If a burglar punches the dial's spindle through a safe lock, the lock's back cover is knocked off. A sprung pin must then fire and block the bolts. Design the piece that holds the pin back until that moment. It may be held by nothing but the cover's own two M4 screws.

Origin: the spindle's axis on the door plate's inner face; x sideways, y up, z into the safe. The lock's cover is 60 mm wide (x = -30 to 30), from y = -50 to 34, with its top at z = 40. Its screws are at (-22, 8) and (-22, -24). A 5 mm hole for the change key, at (8, 9), must stay usable.

The pin is 10 mm thick, with its axis at x = 47, z = 17. Its tip is at y = -44 and pushes towards -y with 17 N, for years. Its guide block fills x = 36 to 58, up to z = 28, from y = -40 upward. Stay below z = 45 and above y = -54. One per safe, 800 a year.

The piece has to leave with the cover, so it is a light plate that lies on the cover and reaches over to the pin with one arm. I fold it from 1 mm stainless steel 304, which needs no plating: laser, one bend, tumbled.

The plate covers y = -50 to 20 on the lock, with 4.5 mm holes for the two screws and an 8 mm hole for the change key. Beside the lock only an arm 24 mm wide remains. It is bent down at x = 47, and all but a toe 6 mm wide ends at z = 30, 2 mm above the guide block.

The toe reaches down to z = 18.5, so it overlaps the pin by 3.5 mm. That holds the pin safely, yet a lift of 3.5 mm frees it. The pin pushes against the toe's edge, in the plane of the sheet, where it is stiff: 17 N at 10 mm gives 28 MPa.

The part in FreeCAD (millimetres):

```python
"""Trigger."""

import math

import FreeCAD as App
import Part
from FreeCAD import Vector

BOX_W = 386
BOX_D = 50
LOCK_W = 60
LOCK_L = 84
LOCK_H = 28
LOCK_END = -50
LID_SCREWS = [(-22, 8), (-22, -24)]
CHANGE_KEY = (8, 9)
HARD_T = 6
MOUNT_T = 6
RELOCK_X = 47
RELOCK_Y = -40
GUIDE_W = 22
RELOCK_OUT = 4
TRIGGER_T = 1
LOCK_Z, RELOCK_Z = HARD_T + MOUNT_T, HARD_T + GUIDE_W / 2
LOCK_TOP = LOCK_Z + LOCK_H


def folded(y, points, length, t):
    """Sheet that is bent along this centre line in XZ, and runs `length` along +Y from y."""
    (start, top), (side, _), (_, end) = points
    inner, outer = t, 2 * t
    cx, cz = side - t / 2 - inner, top - t / 2 - inner  # centre of the bend

    def bend(r, degrees):
        a = math.radians(degrees)
        return Vector(cx + r * math.cos(a), y, cz + r * math.sin(a))

    a = Vector(start, y, top - t / 2)
    b = Vector(side - t / 2, y, end)
    c = Vector(side + t / 2, y, end)
    d = Vector(start, y, top + t / 2)
    wire = Part.Wire([
        Part.makeLine(a, bend(inner, 90)),
        Part.Arc(bend(inner, 90), bend(inner, 45), bend(inner, 0)).toShape(),
        Part.makeLine(bend(inner, 0), b),
        Part.makeLine(b, c),
        Part.makeLine(c, bend(outer, 0)),
        Part.Arc(bend(outer, 0), bend(outer, 45), bend(outer, 90)).toShape(),
        Part.makeLine(bend(outer, 90), d),
        Part.makeLine(d, a),
    ])
    return Part.Face(wire).extrude(Vector(0, length, 0))


def notch(body, xs, ys, zs):
    """Cuts away what lies between these limits."""
    size = [max(v) - min(v) for v in (xs, ys, zs)]
    corner = Vector(min(xs), min(ys), min(zs))
    return body.cut(Part.makeBox(*size, corner))


# Held only by the two screws of the lock's cover; a punched spindle lifts both, and the toe leaves the relocker's pin
z, length = LOCK_TOP + TRIGGER_T / 2, LOCK_L - 14
trigger = folded(
    LOCK_END,
    [(-LOCK_W / 2, z), (RELOCK_X, z), (RELOCK_X, RELOCK_Z + 1.5)],
    length,
    TRIGGER_T,
)
trigger = notch(trigger, (RELOCK_X - TRIGGER_T, BOX_W), (RELOCK_Y - RELOCK_OUT, LOCK_L), (0, HARD_T + GUIDE_W + 2))
trigger = notch(trigger, (LOCK_W / 2, BOX_W), (RELOCK_Y + 14, LOCK_L), (0, BOX_D))
holes = [Part.makeCylinder(2.25, BOX_D, Vector(x, y, 0)) for x, y in LID_SCREWS]
holes.append(Part.makeCylinder(4, BOX_D, Vector(*CHANGE_KEY, 0)))
trigger = trigger.cut(holes)

result = trigger
Part.show(result)
```
